Nine insulated cores in a glass sleeve, 6.5 mm across, have to pass a set of running gears inside a drum motor. Design the guide that keeps them apart. Nothing it touches moves.

Datum: the inner end of a hollow shaft on the motor's axis. Its bore is 10.2 mm, and the guide may enter it by 15 mm. The cores leave through a 10.2 mm hole in a 5 mm flange, parallel to the axis and 29 mm from it. The flange's far face is 56 mm from the datum. A bush with an 8 mm shank goes into the guide's mouth there, just past that face.

Keep clear of these:
- a pinion on the axis, 15 mm across, starting 26 mm from the datum;
- a wheel 45.8 mm across, from 8.8 to 22.8 mm, its axis 29.25 mm from the motor's on the side away from the hole, 31.5° off the line through it;
- a housing wall about 36 mm from the axis.

Oil all round, 3,000 a year.

A bent steel tube, 10 mm outside with a 1 mm wall, does the whole job. Its 8 mm bore passes the 6.5 mm sleeve and takes the bush, and the outside slips into both 10.2 mm holes with 0.1 mm all round. Mild steel needs no coating, since it lies in oil.

The tube has to step 29 mm sideways, and be clear of the axis before the pinion starts. Two opposite bends of 55° do that in one plane and bring the mouth back parallel to the axis. With a middle-line radius of 18 mm and 16.7 mm of straight between the bends, the tube passes the pinion by about 4 mm and the wheel by just under 3 mm. Its outermost side is 34 mm from the axis, inside the housing wall.

Fifteen millimetres stay straight in the shaft, to be bonded there. The other end stands 1 mm out of the flange, and the bush's head lands on it. That mouth is chamfered 0.3 mm inside and out.

The model, in OpenSCAD:

```openscad
// Lead guide.

$fn = 96;

LENGTH = 400;
BOSS_H = 5;
FACE = LENGTH / 2 + BOSS_H;
COLLAR_END = 60;
STUB_L = 34;
GUIDE_D = 10;
GUIDE_WALL = 1;
GUIDE_R = 18;
GUIDE_ANGLE = 55;
GUIDE_IN = 15;
GUIDE_OUT = 1;
OIL_R = 29;
CASE_TOP = FACE - COLLAR_END;
CASE_HUB = CASE_TOP - STUB_L;
CASING_FRONT = 55;
GUIDE_SLANT = (OIL_R - 2 * GUIDE_R * (1 - cos(GUIDE_ANGLE))) / sin(GUIDE_ANGLE);
GUIDE_TAIL = CASE_HUB - CASING_FRONT + GUIDE_OUT - 2 * GUIDE_R * sin(GUIDE_ANGLE) - GUIDE_SLANT * cos(GUIDE_ANGLE);
GUIDE_END = -(CASE_HUB - CASING_FRONT + GUIDE_OUT);
GUIDE_CHAMFER = 0.3;
EPS = 0.01;

module bend(r) {
    rotate_extrude(angle = GUIDE_ANGLE)
        translate([GUIDE_R, 0])
            circle(r);
}

// Out of the cable shaft, whose end is at z = 0, away from the gears and through the front flange.
// The two ends run on by over.
module guide_path(r, over = 0) {
    translate([0, 0, -EPS])
        cylinder(h = GUIDE_IN + over + EPS, r = r);

    translate([GUIDE_R, 0, 0])
        rotate([90, 0, 0])
            rotate(180)
                bend(r);

    translate([GUIDE_R * (1 - cos(GUIDE_ANGLE)), 0, -GUIDE_R * sin(GUIDE_ANGLE)])
        rotate([0, -GUIDE_ANGLE, 0])
            translate([0, 0, -GUIDE_SLANT - EPS])
                cylinder(h = GUIDE_SLANT + 2 * EPS, r = r);

    translate([OIL_R - GUIDE_R, 0, GUIDE_END + GUIDE_TAIL])
        rotate([90, 0, 0])
            bend(r);

    translate([OIL_R, 0, GUIDE_END - over])
        cylinder(h = GUIDE_TAIL + over + EPS, r = r);
}

// Cuts the outer and the inner edge of the end at z = 0.
module end_chamfers(outer, inner, c) {
    rotate_extrude() {
        polygon([[outer - c - EPS, -EPS], [outer + EPS, -EPS], [outer + EPS, c + EPS]]);
        polygon([[inner - EPS, -EPS], [inner + c + EPS, -EPS], [inner - EPS, c + EPS]]);
    }
}

difference() {
    guide_path(GUIDE_D / 2);
    guide_path(GUIDE_D / 2 - GUIDE_WALL, over = 1);
    translate([OIL_R, 0, GUIDE_END])
        end_chamfers(GUIDE_D / 2, GUIDE_D / 2 - GUIDE_WALL, GUIDE_CHAMFER);
}
```
